The suction that holds a 1.4 kg robot on a window comes from this wheel. It must make 2,800 Pa at 22,000 rpm, turning anticlockwise seen from above, with about 10 mN m from the motor (22 at most).

Measure down from the shoulder of the motor shaft. The shaft is 4 mm with a flat 1.5 from its axis, which stops 0.4 short of the shoulder; an M3 thread begins 8.5 down, for a nut that should seat at 9.5. The motor bracket's underside is 0.5 above the shoulder. The chamber has a bore of 76.6 and its floor 13.5 down. Air comes up through the middle of the floor.

A separate ring with a 25 mm eye will be joined to the free edges of the blades from below. At the blades' inner ends its inner face is about 9.8 down, and it slopes up to 7.1 at 35 radius.

Damp air with fine dust. If the wheel fails the robot falls, so keep it light, balanced and well below its strength. 50,000 a year.

Pressure sets the diameter. At 22,000 rpm the disc's rim, at 35 mm radius, runs at 81 m/s and the blade tips, at 34, run at 78 m/s. 2,800 Pa is 38 % of density times the tips' speed squared. Seven blades swept back by 70° can give that in a closed wheel.

The disc is 1.5 thick, 1 to 2.5 below the shoulder, so it passes the bracket with 1.5 to spare. The blades are 1.3 thick and end 0.4 beyond the ring's face, to stand in grooves and be welded. They are about 7.7 high at the eye and 5 at the rim, so the passage narrows as the circumference grows. Flat free edges would only just reach the floors of the grooves, which leaves an ultrasonic weld nothing to melt. So each edge has a pointed ridge along its middle, 0.4 high and 0.5 wide, that melts away in welding. The ring's designer is asked for grooves 0.4 deep and 1.5 wide with flat floors, which leaves the melt about 0.15 on each side of a blade. Until the ridges melt they hold the blades out of the grooves, so the welding nest must centre the ring.

The disc's own mass stresses it at the bore by about 0.84 x 1,360 x 81² = 7.5 MPa. Blades and ring add to that, but it stays small for glass-filled nylon. The blade roots are rounded 0.75, where a crack would start.

An 8 mm hub, 9.5 long, is clamped between shoulder and nut, and its flat carries the torque. Its bore has 0.04 of play, so the wheel can sit 0.02 off the axis. With the ring it weighs about 18 g, which makes 0.36 g mm of unbalance, where grade G 6.3, usual for fans, allows 0.05 at this speed. That is seven times too much, so each one is balanced to within 0.05 on its own motor, in the bracket, with ring and nut on, by trimming the disc's rim. To take out 0.36 g mm costs about 7.6 mm³, a cut 0.5 deep and 10 long, and the blades end 0.9 inside the rim. A T-shaped cutter 5 across reaches it from below, beside the ring. The nut then stays on, as a wheel taken off would sit differently the next time. Everything draws along the axis, so a plain two-part injection mould makes it.

The model, in CadQuery:

```python
"""Impeller. z points up along the shaft, whose shoulder is at z = 31. The shroud is the ring under the blades."""

from math import cos, radians, sin, sqrt
import cadquery as cq

RIB_DRAFT = 0.5
IMPELLER_R, EYE_R, DISC_Z, DISC_T, BLADES, BLADE_T, BLADE_SWEEP = 35, 12.5, 28.5, 1.5, 7, 1.3, 70
SHROUD_Z = 19.5
SHROUD_RISE = 3
SHROUD_T = 1.4
NECK_Z = 16
FAN_HUB_D, FAN_HUB_Z, FAN_SHAFT, FAN_FLAT = 8, (21.5, 31), 4, 1.5
RIDGE_W, RIDGE_H = 0.5, 0.4  # on the blades' free edges, for welding


def polar(r, angle):
    return r * cos(radians(angle)), r * sin(radians(angle))


def turned(points):
    """A body of revolution about z through the corners (r, z)."""
    return cq.Workplane("XZ").polyline(points).close().revolve(360, (0, 0, 0), (0, 1, 0))


def around(body):
    """The body, once for each blade."""
    shape = body.val()
    return cq.Workplane("XY").polarArray(0, 0, 360, BLADES).eachpoint(lambda loc: shape.moved(loc))


def shroud_top(r):
    return SHROUD_Z + SHROUD_T + SHROUD_RISE * (r - EYE_R - SHROUD_T) / (IMPELLER_R - EYE_R - SHROUD_T)


def swept_blade(inner, outer, sweep_back, thick):
    """A curved blade that lags by sweep_back from the inner to the outer radius."""
    spots = [cq.Vector(*polar(r, -lag * sweep_back)) for r, lag in ((inner, 0), ((inner + outer) / 2, 0.58), (outer, 1))]
    centre = cq.Edge.makeThreePointArc(*spots).arcCenter()
    left, right = [[p + (p - centre).normalized() * d for p in spots] for d in (thick / 2, -thick / 2)]
    return (
        cq.Workplane("XY", origin=(0, 0, DISC_Z))
        .moveTo(left[0].x, left[0].y)
        .threePointArc(left[1], left[2])
        .tangentArcPoint(right[2], relative=False)
        .threePointArc(right[1], right[0])
        .tangentArcPoint(left[0], relative=False)
        .close()
        .extrude(SHROUD_Z - DISC_Z, taper=RIB_DRAFT)
    )


def impeller_blades():
    """They stand 0.4 deep in the shroud's grooves."""
    blade = swept_blade(EYE_R + 3.2, IMPELLER_R - 1.6, BLADE_SWEEP, BLADE_T)
    below = turned([(0, NECK_Z), (IMPELLER_R, NECK_Z), (IMPELLER_R, shroud_top(IMPELLER_R) - 0.4), (0, shroud_top(0) - 0.4)])
    return around(blade.cut(below))


def weld_ridges():
    """Pointed ridges along the blades' free edges, which melt in welding. The floors of the shroud's grooves stay flat."""
    inner, outer, root = EYE_R + 3.2, IMPELLER_R - 1.6, 0.1  # rooted so deep in the blades
    half = RIDGE_W / 2 * (1 + root / RIDGE_H)
    spots = [
        cq.Vector(*polar(r, -lag * BLADE_SWEEP), shroud_top(r) - 0.4)
        for r, lag in ((inner, 0), ((inner + outer) / 2, 0.58), (outer, 1))
    ]
    way = cq.Edge.makeThreePointArc(*spots)  # keeps within 0.01 of the sloping edge
    ahead = way.tangentAt(0)
    ridge = (
        cq.Workplane(cq.Plane(spots[0], ahead.cross(cq.Vector(0, 0, 1)), ahead))  # y points down
        .polyline([(-half, -root), (half, -root), (0, RIDGE_H)])
        .close()
        .sweep(cq.Workplane(obj=way))
    )
    return around(ridge)


def is_blade_root(edge):
    """The disc's own edges at this height are circles about the shaft."""
    centre = edge.Center()
    return abs(centre.z - DISC_Z) < 0.001 and centre.x**2 + centre.y**2 > 1


hub = FAN_HUB_D / 2
impeller = turned([(0, FAN_HUB_Z[0]), (hub - 0.6, FAN_HUB_Z[0]), (hub, DISC_Z - 2), (hub + 3, DISC_Z), (IMPELLER_R, DISC_Z), (IMPELLER_R, DISC_Z + DISC_T), (hub, DISC_Z + DISC_T), (hub, FAN_HUB_Z[1]), (0, FAN_HUB_Z[1])])  # the disc's rim is trimmed in balancing
impeller = impeller.union(impeller_blades())
impeller = impeller.edges().filter(is_blade_root).fillet(DISC_T / 2)
impeller = impeller.union(weld_ridges())

# the shaft's hole, with a flat toward +x
shaft_r, flat = FAN_SHAFT / 2 + 0.02, FAN_FLAT + 0.02
chord = sqrt(shaft_r**2 - flat**2)
shaft_hole = (
    cq.Workplane("XY", origin=(0, 0, FAN_HUB_Z[0]))
    .moveTo(flat, chord)
    .threePointArc((-shaft_r, 0), (flat, -chord))
    .close()
    .extrude(FAN_HUB_Z[1] - FAN_HUB_Z[0])
)
mouth = cq.Workplane("XY", origin=(0, 0, FAN_HUB_Z[1])).circle(FAN_SHAFT / 2 + 0.2).extrude(-0.4)

result = impeller.cut(shaft_hole).cut(mouth)
```
